A robot's sensors look out through a dark slot in its front cover. This part lines the slot and hides the deck.

Coordinates: x from the middle, y back from the wheel axle, z from the floor.
- Cover opening: 370 mm wide, lower edge at z 226, ends rising at R30, open at the top at z 252. The cover's inner face is crowned, with corners of about R95. Its front lies at y -205 at z 226 and at y -195 at z 252.
- Lidar: 54 mm round at (0, -174). It scans just above z 226.
- Cameras: 90 mm wide, 25 mm high and deep, with round ends; backs at y -150, centred at x ±88. The one at x +88 is tilted up 8°, and its lower back edge lies at z 224.6. Brackets 57 mm wide rise from the deck between y -158 and -147, with plugs behind at x ±124.
- Drop sensors: at (±160, -156), turned 8° outward. Their brackets' uprights, 24 mm wide and 2 mm thick, stand 8 mm outboard of these points.
- Deck top at z 186, with M3 threads at (±60, -187).
- Fitted from above, after the brackets and before the cameras and drop sensors. 2,000 a year.

Everything here follows from what must see out and what must stay hidden. The trim is a shallow tray in black ABS, which shows little through the slot. Its curved ends and many openings come out of one injection mould.

The floor and the back wall are 2.5 mm thick. The floor's top lies at z 226, flush with the opening's edge and below the lidar's scan. The back wall stands at y -136, behind the cameras. The front edge follows the cover's inside with 0.6 mm to spare.

The lidar gets a 55 mm hole. The cameras' notches are 84 mm wide and run out through the back wall, so the trim drops over the brackets and leaves room for the plugs. The tilted camera dips 1.4 mm below the floor's top, and its round end reaches in to x 49.8 there. It would touch a notch that ended at x 50, so the notches reach in to x 48. That leaves 2 mm beside the camera at the floor's top, and 1 mm at the nearest point. Two 14 x 26 mm holes let the drop sensors' brackets through.

Two hollow columns reach down to the deck. Their 7 mm bores let an M3 screw and its driver in from above, and the screws clamp only the columns' feet.

The model, in CadQuery:

```python
"""Slot trim."""

import math
import cadquery as cq

WALL = 3
DRAFT = 1
WAIST = (237.5, -245.5, 245.5, 107.5)  # plans: half width, front, back, corner radius
CABIN = (218, -198, 208, 98)
END_CROWN, SIDE_CROWN = 12, 5
WAIST_Z, SKIRT_TOP = 166, 252
SHOULDER = [(WAIST_Z, 0), (174, 0.03), (182, 0.11), (191, 0.24), (200, 0.39), (210, 0.55), (220, 0.7), (230, 0.82), (241, 0.92), (SKIRT_TOP, 1)]  # height, share of the way from waist to cabin
SLOT_LOW, SLOT_HALF, SLOT_END_R, SLOT_BACK = 226, 185, 30, -136
SIDES = (-1, 1)  # left and right
PLATE_T = 4
SHEET_T = 2
DECK_Z = 182  # underside of the plate
DECK_TOP = DECK_Z + PLATE_T
LIDAR_Y = -174
LIDAR_D = 54
CAMERA_NOTCH = (48, 132, -170)  # the inner edge clears the tilted camera's round end
DROP_AT = (160, -156)
DROP_TOE = 8
DROP = (22, 12, 14)
DROP_BRACKET = (24, 20)
TRIM_WALL, TRIM_WELL = 2.5, (60, -187)
CLEAR = {3: 3.4, 4: 4.5, 5: 5.5, 6: 6.6, 8: 9}


def both(x, y):
    return [(-x, y), (x, y)]


def lean(depth, angle=DRAFT):
    return depth * math.tan(math.radians(angle))


def plan(shape, z=0.0, inset=0.0):
    """The rounded square with crowned sides: eight tangent arcs."""
    half, front, back, corner = shape
    cx, cy, r = half - corner - SIDE_CROWN, (back - front) / 2 - corner - END_CROWN, corner - inset
    first, last = 2 * math.atan(SIDE_CROWN / cy), math.pi / 2 - 2 * math.atan(END_CROWN / cx)
    arc = [(cx + r * math.cos(a), cy + r * math.sin(a)) for a in (first, (first + last) / 2, last)]
    rear = [(half - inset, 0), *arc, (0, cy + r + END_CROWN), *[(-x, y) for x, y in arc[::-1]]]
    points = [cq.Vector(x, y + (front + back) / 2, z) for x, y in rear + [(-x, -y) for x, y in rear]]
    return cq.Wire.assembleEdges([cq.Edge.makeThreePointArc(points[k - 1], points[k], points[k + 1]) for k in range(0, 16, 2)])


def skirt_room(inset):
    """The room inside the base's shoulder, which flows into the cabin; open at the top."""
    rings = [plan([a + (b - a) * share for a, b in zip(WAIST, CABIN)], z + 1 if z == SKIRT_TOP else z - 0.4 * inset, inset) for z, share in SHOULDER]
    return cq.Workplane(obj=cq.Solid.makeLoft(rings))


def slot_body(grow=0.0):
    """The lidar slot, whose ends sweep up to the doors' corners."""
    back = SLOT_BACK + grow
    leaning_back = (
        cq.Workplane("YZ")
        .polyline([
            (-400, SLOT_LOW - 50),
            (back - lean(50), SLOT_LOW - 50),
            (back + lean(150), SLOT_LOW + 150),
            (-400, SLOT_LOW + 150),
        ])
        .close()
        .extrude(250, both=True)
    )
    return (
        cq.Workplane("XZ", origin=(0, SLOT_BACK + 10, SLOT_LOW + 2 * SLOT_END_R))
        .rect(2 * (SLOT_HALF + grow), 4 * SLOT_END_R + 2 * grow)
        .extrude(200)
        .edges("|Y")
        .fillet(SLOT_END_R + grow)
        .intersect(leaning_back)
        .faces(">Y")
        .edges()
        .fillet(TRIM_WALL / 2 + grow)
    )


def boss(at, d, length, draft=DRAFT):
    """A drafted boss whose free end, d across, lies at the place; it grows upward."""
    return cq.Workplane(obj=cq.Solid.makeCone(d / 2, d / 2 + lean(length, draft), length, cq.Vector(*at)))


def flared_hole(width, length, radius, height):
    """A rounded rectangle that widens upward from the underside of the trim."""
    outline = cq.Sketch().rect(width, length).vertices().fillet(radius)
    return cq.Workplane("XY", origin=(0, 0, SLOT_LOW - WALL)).placeSketch(outline).extrude(height, taper=-3)


trim = slot_body(TRIM_WALL)
for x, y in both(*TRIM_WELL):  # screw wells
    trim = trim.union(boss((x, y, DECK_TOP), 11, SLOT_LOW - DECK_TOP))
trim = trim.cut(slot_body())
trim = trim.cut(cq.Workplane("XY", origin=(0, 0, SKIRT_TOP)).box(600, 800, 200, centered=(True, True, False)))
trim = trim.intersect(skirt_room(WALL + 0.6))

for x, y in both(*TRIM_WELL):
    trim = trim.cut(boss((x, y, DECK_TOP + SHEET_T), 7, SLOT_LOW - DECK_TOP))
    trim = trim.cut(cq.Workplane("XY", origin=(x, y, DECK_TOP)).circle(CLEAR[3] / 2).extrude(5, both=True))
trim = trim.cut(cq.Workplane("XY", origin=(0, LIDAR_Y, SLOT_LOW)).circle(LIDAR_D / 2 + 0.5).extrude(5, both=True))

# the depth cameras' brackets rise through the slot trim here
inner, outer, front = CAMERA_NOTCH
notch = flared_hole(outer - inner, 80, 3, SKIRT_TOP - SLOT_LOW + WALL)
for x, y in both((inner + outer) / 2, front + 40):
    trim = trim.cut(notch.translate((x, y, 0)))

# the drop sensors' brackets and leads rise through these holes
drop_hole = flared_hole(DROP[2], DROP_BRACKET[0] + 2, 1, 10)
for k in SIDES:
    trim = trim.cut(
        drop_hole.translate((3 * k, 0, 0))
        .rotate((0, 0, 0), (0, 0, 1), k * DROP_TOE)
        .translate((k * DROP_AT[0], DROP_AT[1], 0))
    )

result = trim
```
